Under the hood of a robot's outer arm, a panel carries the operator's fittings and the cable inlet; from the elbow axis, its top follows the hood's roof, level to 85 mm ahead and then falling 13°. The hood exposes a 78 mm circle on the axis and a strip 55 mm wide to 187 mm ahead, for a conduit seat (40 mm passage, four M4 on 55 mm), a lamp with a 27 mm bezel, a button and three air unions, all M12, and a 15-pin D-sub. A bracket below has M4 nuts at 0, ±27.5 and 38, ±33 mm; the hood is screwed down at the second pair and 100 mm down the slope at ±33 mm, and a tail cover takes M3 screws through walls leaning 5°, 70 mm behind, ±32 mm aside and 10 mm down. It is pushed by hand, indoors; 500 a year.

The shape is a folded sheet with holes, so I laser cut it from 2 mm DC01 steel, bend it and zinc plate it. No tool is needed at 500 a year.

The panel is 86 mm wide, enough for the hood's screws at ±33 mm outside the window. One 13° bend follows the roof, and the sloping part runs on for 120 mm. The lamp stands on the level part. Button, D-sub and air unions follow down the slope, all within the 55 mm strip.

Where the bracket has nuts, the panel has plain 4.5 mm holes, so the same screws hold seat or hood, panel and bracket together. Where it has none, 5.4 mm holes take pressed-in M4 nuts, since nobody can hold a loose nut under a closed hood.

Toward the tail a 48 mm strip ends in two ears, bent down to follow the 5° walls. Each holds an M3 nut for the tail cover.

The model, in OpenSCAD:

```openscad
// User panel. x runs ahead from the elbow axis; z counts from under the robot's foot, so the panel's level top lies at z = 530.

$fn = 96;
eps = 0.01;

CLEAR_M3 = 3.4;
CLEAR_M4 = 4.5;

LID_PCD = 55;
CUFF_THREAD = 40;
SHEET = 2;
BEND_R = 2;
PANEL_Z = 530;
PANEL_KNEE = 85;
PANEL_SLOPE = 13;
PANEL_RUN = 120;
PANEL_HALF = 43;
PANEL_HOLE = 12.2;
CLINCH_HOLE = 5.4;
DSUB_CUT = [11.4, 28];
DSUB_PITCH = 33.3;
LAMP_AT = [62, -13];
BUTTON_AT = [22, 0];
DSUB_AT = [52, 0];
AIR_AT = [[88, 18], [88, -18], [88, 0]];
HOOD_SCREWS = [[[38, -33], [38, 33]], [[100, -33], [100, 33]]];  // on the flat, and on the slope
// the panel's tail, with two ears for the tail cover
EAR_X = [-79, -61];
EAR_LENGTH = 18;
EAR_HOLE = 10;
EAR_NECK = 24;
EAR_NUT_HOLE = 4.2;
HOOD_WALL = 3;
BLISTER_HALF = 38;
BLISTER_Z = [490, 536];
BLISTER_DRAFT = 5;

PANEL_NUTS = [[LID_PCD / 2, 0], [-LID_PCD / 2, 0]];
PANEL_HOLES = concat([[0, LID_PCD / 2], [0, -LID_PCD / 2]], HOOD_SCREWS[0]);

EAR_HALF = BLISTER_HALF - HOOD_WALL - (PANEL_Z - BLISTER_Z[0]) * tan(BLISTER_DRAFT);
EAR_SLOPE = 90 - BLISTER_DRAFT;

function arc(r, centre, from, to, steps = 24) =
    [for (i = [0 : steps]) let (a = from + (to - from) * i / steps) centre + r * [cos(a), sin(a)]];

// Sheet with its top at z = 0, level from x = 0 to the knee, then down the slope.
module bent_strip(knee, slope, run, width) {
    outer_r = BEND_R + SHEET;
    centre = [knee - outer_r * tan(slope / 2), -outer_r];
    end = [knee + run * cos(slope), -run * sin(slope)];
    rotate([90, 0, 0])
        linear_extrude(width, center = true)
            polygon(concat(
                [[0, 0]],
                arc(outer_r, centre, 90, 90 - slope),
                [end, end - SHEET * [sin(slope), cos(slope)]],
                arc(BEND_R, centre, 90 - slope, 90),
                [[0, -SHEET]]
            ));
}

module holes(d, places) {
    for (p = places)
        translate(p) circle(d = d);
}

module flat_cutouts() {
    holes(CUFF_THREAD, [[0, 0]]);
    holes(PANEL_HOLE, [LAMP_AT]);
    holes(CLINCH_HOLE, PANEL_NUTS);
    holes(CLEAR_M4, PANEL_HOLES);
}

module slope_cutouts() {
    holes(PANEL_HOLE, concat([BUTTON_AT], AIR_AT));
    holes(CLINCH_HOLE, HOOD_SCREWS[1]);
    translate(DSUB_AT) {
        offset(r = 2) square(DSUB_CUT - [4, 4], center = true);
        hull()
            for (side = [-1, 1])
                translate([0, side * DSUB_PITCH / 2]) circle(d = CLEAR_M3);
    }
}

// Cuts from the sheet's top at z = 0 down through it.
module through_sheet() {
    translate([0, 0, -SHEET - eps])
        linear_extrude(SHEET + 2 * eps)
            children();
}

// Turns +x toward each ear in turn.
module each_ear() {
    for (side = [1, -1])
        translate([(EAR_X[0] + EAR_X[1]) / 2, 0, 0])
            rotate([0, 0, side * 90])
                children();
}

translate([0, 0, PANEL_Z])
difference() {
    union() {
        bent_strip(PANEL_KNEE, PANEL_SLOPE, PANEL_RUN, 2 * PANEL_HALF);
        translate([0, 0, -SHEET])
            linear_extrude(SHEET) {
                circle(PANEL_HALF, $fn = 180);
                translate([EAR_X[0], -EAR_NECK]) square([-EAR_X[0], 2 * EAR_NECK]);
            }
        each_ear()
            bent_strip(EAR_HALF, EAR_SLOPE, EAR_LENGTH, EAR_X[1] - EAR_X[0]);
    }
    through_sheet() flat_cutouts();
    translate([PANEL_KNEE, 0, 0])
        rotate([0, PANEL_SLOPE, 0])
            through_sheet() slope_cutouts();
    each_ear()
        translate([EAR_HALF, 0, 0])
            rotate([0, EAR_SLOPE, 0])
                through_sheet() holes(EAR_NUT_HOLE, [[EAR_HOLE, 0]]);
}
```
